The top of a hollow octagonal lamp column needs an end piece that keeps its shape and carries a cap.

- The column is aluminium, built from two shells, and measures 135 mm across flats inside. Its bends have an inside radius of 1.5 mm. The end piece sits flush with its top.
- The cap rests on that end and is held by three M6 screws from above, 40 mm from the axis, at 90°, 210° and 330°. One flat of the column faces 0°.
- The inside of the column can't be reached once it is closed.
- The cap weighs about 1.1 kg; a knock on it can reach 60 N sideways.
- Make 150 a year.

The shells are aluminium, so the plug is too: 5052-H32, which can be welded to them. A flat 4 mm octagon, laser-cut, is enough.

It measures 134.8 mm across flats, 0.2 mm under the bore. The two shells can be drawn tight round it before their seams are welded, so the plug also sets the column's shape. The corners have 2 mm radii to sit inside the column's bends.

Three 8.7 mm holes on the 40 mm radius take M6 clinch nuts, pressed in from below before welding. The cap can then be screwed on from above with nothing to hold inside. There is also a 20 mm hole in the centre.

The part in CadQuery (millimetres):

```python
"""Column plug."""

import math
import cadquery as cq

PLATE_T = 4
CLINCH = {4: (5.4, 7.9, 2), 6: (8.7, 11, 4)}  # self-clinching nuts: hole, body, height
LAMPS = 8
COLUMN_AF = 138
COLUMN_T = 1.5
PLUG_SCREW_R, PLUG_VENT = 40, 20


def xy(angle, r):
    return r * math.cos(math.radians(angle)), r * math.sin(math.radians(angle))


PLUG_SCREWS = [xy(a, PLUG_SCREW_R) for a in (90, 210, 330)]


def octagon(af, corner, thickness):
    """One flat faces each lamp."""
    return (
        cq.Workplane("XY")
        .polygon(LAMPS, af / math.cos(math.pi / LAMPS))
        .extrude(thickness)
        .rotate((0, 0, 0), (0, 0, 1), 180 / LAMPS)
        .edges("|Z")
        .fillet(corner)
    )


plate = (
    octagon(COLUMN_AF - 2 * COLUMN_T - 0.2, 2, PLATE_T)
    .faces(">Z")
    .workplane(origin=(0, 0, 0))
    .hole(PLUG_VENT)
    .pushPoints(PLUG_SCREWS)
    .hole(CLINCH[6][0])
)

result = plate
```
